The towing arm of an airport sweeper swings on a cross pin. Only the arm's bushes may turn on it; the pin must not turn in its lugs or work its way out.

1. Two lugs, 8 mm thick, with 20 mm reamed holes. Their outer faces are 64 apart.
2. Between them, two PTFE-lined bushes of 20 mm bore, each 20 long, with their middles 24 apart.
3. On one lug's outer face an M5 cap screw, head 8.5 across, sits 15.3 from the pin's axis. The pin may use it as a stop.
4. Load: the arm is bent sideways with 232 N m.
5. The arm swings through 10 degrees, all day, in rain and grit.
6. It must come out with hand tools.
7. 150 a year.

Rust would tear the bushes' PTFE lining, and plating would wear through, so the pin is turned from stainless 304 and left bare.

The sideways moment sets the diameter. The lugs' middles are 56 mm apart and take 4.1 kN each. Between lug and bush this bends the pin with 4.1 kN x 16 mm = 66 N m, or 85 MPa at 19.94 mm. A 14 mm pin would reach about 246 MPa, above the yield of annealed 304.

One end has a head, 34 mm across and 3 mm high, for which the 40 mm wide lug has room. It has a milled slot, 8.8 mm wide, open at the rim and ending 10.5 mm from the axis. The slot holds the stop screw's head by its sides, 0.15 mm clear at 15.3 mm from the axis, and leaves the pin 0.6 degrees either way. A smaller head with a plain flat would not do. Even with the flat 11 mm from the axis, where the screw's head begins at 11.05, it would meet the round screw head only after 4.6 degrees either way (cos = 15.25 / 15.3). The pin could then follow 9.3 of the arm's 10 degrees and wear its lugs, which the brief forbids.

At the other end a groove of 19 mm diameter takes a standard circlip. It starts 64.6 mm below the head, so the clip snaps in without forcing. Beyond it the pin runs on for about 4 mm, to back the groove, and ends in a chamfer that finds the bushes.

The part in FreeCAD (millimetres):

```python
"""Arm pin."""

import FreeCAD as App
import Part
from FreeCAD import Vector

HEAD_BAR = (32, 25)
ARM_PIN = 20
PIVOT_LUG = (40, 8)
LUG_PAD = (46, 8)
ARM_PIN_GRIP, ARM_CLIP = HEAD_BAR[0] + 2 * (LUG_PAD[1] + PIVOT_LUG[1]), (19, 1.2)  # clip: groove and thickness, to DIN 471
ARM_PIN_HEAD, KEEPER_SLOT = 34, (8.8, 10.5)  # slot: width, and its floor's distance from the axis; its sides hold the stop screw's head


def pin_outline(d, head, grip, groove, width):
    """A headed pin, with a groove for a clip."""
    r, head, clip = d / 2 - 0.03, head / 2, -grip - 0.6
    return [(0, 3), (head - 0.5, 3), (head, 2.5), (head, 0), (r, 0), (r, clip), (groove / 2, clip), (groove / 2, clip - width), (r, clip - width), (r, -grip - 5), (r - 0.8, -grip - 6), (0, -grip - 6)]


ARM_PIN_OUTLINE = pin_outline(ARM_PIN, ARM_PIN_HEAD, ARM_PIN_GRIP, ARM_CLIP[0], ARM_CLIP[1] + 0.1)


def block(x, y, z):
    """A box between the given limits; a single number means both ways from zero."""
    x, y, z = (sorted(v) if isinstance(v, tuple) else (-v, v) for v in (x, y, z))
    return Part.makeBox(x[1] - x[0], y[1] - y[0], z[1] - z[0], Vector(x[0], y[0], z[0]))


def outline(points):
    points = [Vector(x, 0, z) for x, z in points]
    return Part.Face(Part.makePolygon(points + points[:1]))


def spun(points):
    return outline(points).revolve(Vector(0, 0, 0), Vector(0, 0, 1), 360)


p = spun(ARM_PIN_OUTLINE)
p = p.cut(block((KEEPER_SLOT[1], ARM_PIN_HEAD), KEEPER_SLOT[0] / 2, 5))

result = p
Part.show(result)
```
